Each end of the vane motor's cylinder in a dental drive needs a wall that the rotor and vanes run against with 0.03 mm of clearance. Two are used per motor, so 10,000 a year. Positions are from the rotor's axis; the layout is the same at both ends.

- Housing bore: 17 mm.
- Rotor shaft: 3.7 mm across, turning at 22,000 rpm. Outside each plate lies a 7 mm bearing seat; at the rear a bearing shim, 5.6 by 6.8 mm, rests on the outer face.
- Air inlets (rear end only): 2 mm, radius 6.3 mm, 30° and 150°. At the front a solid cover lies behind.
- Spray lines: two of 1 mm, radius 6.7 mm, 65° and 115°.
- Alignment pin: 1 mm, radius 7 mm, 90°.
- Chamber: reaches 6.9 mm from the axis at 270°. Exhaust runs outside it, beyond 7.4 mm.
- Air at 0.3 MPa, oil, steam at 135 °C.

Flatness and hardness matter most here, because vane ends and rotor pass 0.03 mm away. The plate is stainless 420, drilled, hardened and ground on both faces.

It is 1 mm thick. Air at 0.3 MPa bends it mainly over the 7 mm bearing seat, with a stress of the order of 0.3 × (3.5/1)² = 4 MPa.

The 4.1 mm middle hole clears the shaft by 0.2 mm all round and still supports the whole shim. The spray lines get 1.4 mm holes and the pin 1.1 mm.

A flat 7.4 mm from the axis opens the exhaust channel and leaves 0.5 mm of land outside the chamber.

All features are symmetrical about the line through the pin, so one part serves both ends, either way up. At the front its inlet holes are just shallow pockets, closed by the cover.

CAD program (CadQuery, mm):

```python
"""End plate."""

from math import cos, radians, sin
import cadquery as cq

SPRAY_ANGLES = (65, 115)                                        # water, chip air
STACK_D = 17
PORT_D = 2
PORT_ANGLES = (30, 150)
STACK_PLAY = 0.02
INLET_R = 6.3
EXHAUST_FLAT = 7.4
END_T = 1
END_HOLE = 4.1
PIN_HOLE = 1.1
PIN_R = 7
LINE_R = 6.7
LINE_HOLE = 1.4
DISC_D = STACK_D - STACK_PLAY


def polar(r, angle):
    return r * cos(radians(angle)), r * sin(radians(angle))


def flat(body, y):
    """Takes off all that lies in front of -y."""
    front = cq.Workplane("XZ").workplane(offset=y).rect(2 * DISC_D, 4 * END_T).extrude(DISC_D)
    return body.cut(front)


PIN_AT = (0, PIN_R)
LINES_AT = [polar(LINE_R, a) for a in SPRAY_ANGLES]
INLETS_AT = [polar(INLET_R, a) for a in PORT_ANGLES]
END_HOLES = [(PORT_D, INLETS_AT), (LINE_HOLE, LINES_AT), (PIN_HOLE, [PIN_AT])]

plate = (
    cq.Workplane("XY")
    .circle(DISC_D / 2)
    .extrude(END_T)
    .faces(">Z")
    .workplane(origin=(0, 0, 0))
    .hole(END_HOLE)
)
for d, places in END_HOLES:
    plate = plate.pushPoints(places).hole(d)

result = flat(plate, EXHAUST_FLAT)
```
